This part moves a syringe's plunger. Datum: the plunger's axis at the underside of its button; x forward, y left, z up, mm.

- Button 8 across, 3 high, on a 0.46 wire. It goes in from the front by hand, and an M5 thumb screw from above clamps it.
- Rail block behind: face at x -21.5, 17 wide, z -22 to 0.5, M2 threads at y ±6, z -14.75 and -6.75.
- GT2 belt, 6 wide, centred on x -13.5: two vertical runs, inner faces at y ±4.84, teeth 0.75 high facing inward, back 0.6 thick. The left run drives. A 1 mm plate presses on its back, with M2 screws at x -7, z 1.5 and 9.5.
- A sensor flag sits on top, with an M2 screw at (-6.8, -3).
- Guide rods pass on both sides: keep within y ±8.5 from x -16 to -10.

Peak force is 21 N either way, at up to 300 mm/s, so keep it light. Yearly quantity 800.

The drive belt stands between the rail and the syringe, so the carriage has to reach through it. Its neck, from y -3.5 to 4.84, passes between the runs and clears the teeth of the free one by 0.6 mm. On the left, seven grooves take the driving run's teeth, 3 N each at peak. They are 1.2 mm wide, because a GT2 tooth is 1.1 mm across its round tip and about 1.2 near its root. It would enter a groove of 1 mm by only 0.3 of its 0.75 mm, and the plate could not lie flat. The grooves' edges are broken by 0.1, to make room for the fillets at the teeth's roots.

It is milled from 6061 aluminium, which is light and holds the small threads. A 2 mm plate screws to the rail block, and an arm 15 mm high carries the rest.

The button slides into a slot 4 mm high, open to the front, and the wire into one 2 mm wide. Above, 9 mm of M5 thread takes the thumb screw. The 2 mm floor under the button lifts the plunger: 21 N on a 4.4 mm lever gives about 11 MPa at its root. The thumb screw loads it far more: at 0.3 N m, a firm turn by finger and thumb, it presses with about 300 N. Both together give about 170 MPa, against a yield of about 275 for 6061-T6. That holds, but the screw must never be tightened with pliers.

A fillet of 2.25 mm joins plate and arm.

The model, in FreeCAD:

```python
"""Plunger carriage. Its neck passes between the two runs of the belt.

The brief's datum lies here at x = 100 (REACH), y = 0, z = 226 (BUTTON_Z); the axes point the same way.
"""

import math
import FreeCAD as App
import Part
from FreeCAD import Vector

REACH = 100
BELT_PITCH = 2
BELT_W = 6
BELT_BACK = 0.6
PITCH_LINE = 0.254
GROOVE_DEPTH = 0.75
PLUNGER_TEETH = 16


def tip_radius(teeth):
    return round(teeth * BELT_PITCH / math.tau - PITCH_LINE, 2)


SLED_FACE = 71
RAIL_GROOVE = 0.5
RAIL_X = SLED_FACE - RAIL_GROOVE
BLOCK_W, BLOCK_L, BLOCK_Z, BLOCK_X = 17, 22.5, 204, RAIL_X + 8  # MGN7C
BLOCK_HOLES = [(y, BLOCK_Z + BLOCK_L / 2 + z) for y in (-6, 6) for z in (-4, 4)]
PLUNGER_BELT_X = 86.5
BUTTON_Z, BUTTON_D, BUTTON_H, BUTTON_ROOM = 226, 8, 3, 4
CARRIAGE_T, CARRIAGE_Z, CARRIAGE_TOP, CARRIAGE_X, CARRIAGE_Y = 2, 224, 239, (90.5, 106), 7
CLAMP_Y = tip_radius(PLUNGER_TEETH) + BELT_BACK
CLAMP_SCREWS = [(93, 227.5), (93, 235.5)]
PLUNGER_FLAG_AT = (93.2, -3)
PITCH = {2: 0.4, 2.5: 0.45, 3: 0.5, 4: 0.7, 5: 0.8, 6: 1, 12: 1}
CLEAR = {2: 2.4, 2.5: 2.9, 3: 3.4, 4: 4.5, 5: 5.5}


def level(z):
    return App.Placement(Vector(0, 0, z), App.Rotation())


def front(x):
    """Sketch coordinates y, z; the normal is +x."""
    return App.Placement(Vector(x, 0, 0), App.Rotation(Vector(1, 1, 1), 120))


def side(y):
    """Sketch coordinates x, z; the normal is -y."""
    return App.Placement(Vector(0, y, 0), App.Rotation(Vector(1, 0, 0), 90))


def prism(plane, points, amount):
    corners = [Vector(x, y, 0) for x, y in points]
    face = Part.Face(Part.makePolygon(corners + corners[:1]))
    return face.extrude(Vector(0, 0, amount)).transformed(plane.toMatrix())


def block(xs, ys, zs):
    return Part.makeBox(abs(xs[1] - xs[0]), abs(ys[1] - ys[0]), abs(zs[1] - zs[0]), Vector(min(xs), min(ys), min(zs)))


def holes(plane, points, d, amount):
    way = Vector(0, 0, math.copysign(1, amount))
    return [Part.makeCylinder(d / 2, abs(amount), Vector(x, y, 0), way).transformed(plane.toMatrix()) for x, y in points]


def tapped(plane, points, d, amount):
    """Blind threads, with the tap drill three pitches deeper."""
    return holes(plane, points, d, amount) + holes(
        plane, points, round(d - PITCH[d], 1), amount + math.copysign(3 * PITCH[d], amount))


def slots(plane, points, travel, d, amount):
    shapes = []
    for x, y in points:
        x0, x1, r = x - travel / 2, x + travel / 2, d / 2
        wire = Part.Wire([
            Part.LineSegment(Vector(x0, y - r, 0), Vector(x1, y - r, 0)).toShape(),
            Part.Arc(Vector(x1, y - r, 0), Vector(x1 + r, y, 0), Vector(x1, y + r, 0)).toShape(),
            Part.LineSegment(Vector(x1, y + r, 0), Vector(x0, y + r, 0)).toShape(),
            Part.Arc(Vector(x0, y + r, 0), Vector(x0 - r, y, 0), Vector(x0, y - r, 0)).toShape(),
        ])
        shapes.append(Part.Face(wire).extrude(Vector(0, 0, amount)).transformed(plane.toMatrix()))
    return shapes


def tooth_places(z0, z1):
    return [z0 + 1 + BELT_PITCH * k for k in range(int((z1 - z0) / BELT_PITCH))]


TOOTH_W, TOOTH_EDGE = 1.2, 0.1  # a GT2 tooth is about 1.2 near its root, and a fillet joins it to the belt
CARRIAGE_FACE, CARRIAGE_NECK_Y, CARRIAGE_HEEL_X, CARRIAGE_STEP_X = BLOCK_X + CARRIAGE_T, -3.5, PLUNGER_BELT_X + BELT_W / 2 + 0.5, 96
CARRIAGE_OUTLINE = [(BLOCK_X, BLOCK_Z), (CARRIAGE_FACE, BLOCK_Z), (CARRIAGE_FACE, CARRIAGE_Z), (CARRIAGE_X[1], CARRIAGE_Z), (CARRIAGE_X[1], CARRIAGE_TOP), (BLOCK_X, CARRIAGE_TOP)]
CARRIAGE_FILLET = 2.25  # in the corner under the neck
CARRIAGE_STEPS = {  # on the left and the right: from x to x, down to y
    1: [((CARRIAGE_FACE, CARRIAGE_X[1]), CARRIAGE_Y), ((CARRIAGE_FACE, CARRIAGE_STEP_X), CLAMP_Y), ((CARRIAGE_FACE, CARRIAGE_HEEL_X), CLAMP_Y - BELT_BACK)],
    -1: [((CARRIAGE_FACE, CARRIAGE_X[1]), -CARRIAGE_Y), ((CARRIAGE_FACE, CARRIAGE_X[0]), CARRIAGE_NECK_Y)],
}
CARRIAGE_TEETH = [(PLUNGER_BELT_X, z + 0.5) for z in tooth_places(CARRIAGE_Z, CARRIAGE_TOP)]
BUTTON_SLOT_X, WIRE_SLOT_X, WIRE_SLOT, CLAMP_THREAD = REACH - BUTTON_D / 2 - 0.4, REACH - 0.5, 2, 4

x1, half = CARRIAGE_X[1], BLOCK_W / 2
carriage = prism(side(half), CARRIAGE_OUTLINE, BLOCK_W)
corner = Vector(CARRIAGE_FACE, 0, CARRIAGE_Z)
carriage = carriage.makeFillet(CARRIAGE_FILLET, [e for e in carriage.Edges if e.CenterOfMass.distanceToPoint(corner) < 0.01])

cuts = []
for way, steps in CARRIAGE_STEPS.items():
    for xs, y in steps:
        cuts.append(block(xs, (y, way * half), (BLOCK_Z, CARRIAGE_TOP)))
cuts += slots(side(CLAMP_Y), CARRIAGE_TEETH, BELT_W, TOOTH_W, BELT_BACK + GROOVE_DEPTH)
seat, mouth = CLAMP_Y - BELT_BACK, TOOTH_W / 2 + TOOTH_EDGE
for x, z in CARRIAGE_TEETH:  # a square vee breaks the edges of each groove
    cuts.append(prism(front(x - BELT_W / 2), [(seat, z - mouth), (seat, z + mouth), (seat - mouth, z)], BELT_W))
cuts.append(block((BUTTON_SLOT_X, x1), (-half, half), (BUTTON_Z, BUTTON_Z + BUTTON_ROOM)))
cuts.append(block((WIRE_SLOT_X, x1), (-WIRE_SLOT / 2, WIRE_SLOT / 2), (CARRIAGE_Z, BUTTON_Z)))
cuts += holes(level(CARRIAGE_TOP), [(REACH, 0)], 5, BUTTON_Z + BUTTON_H - CARRIAGE_TOP)
cuts += holes(front(BLOCK_X), BLOCK_HOLES, CLEAR[2], CARRIAGE_T)
cuts += tapped(side(CLAMP_Y), CLAMP_SCREWS, 2, CLAMP_THREAD)
cuts += tapped(level(CARRIAGE_TOP), [PLUNGER_FLAG_AT], 2, -CLAMP_THREAD)
for shape in cuts:
    carriage = carriage.cut(shape)

result = carriage.removeSplitter()
Part.show(result)
```
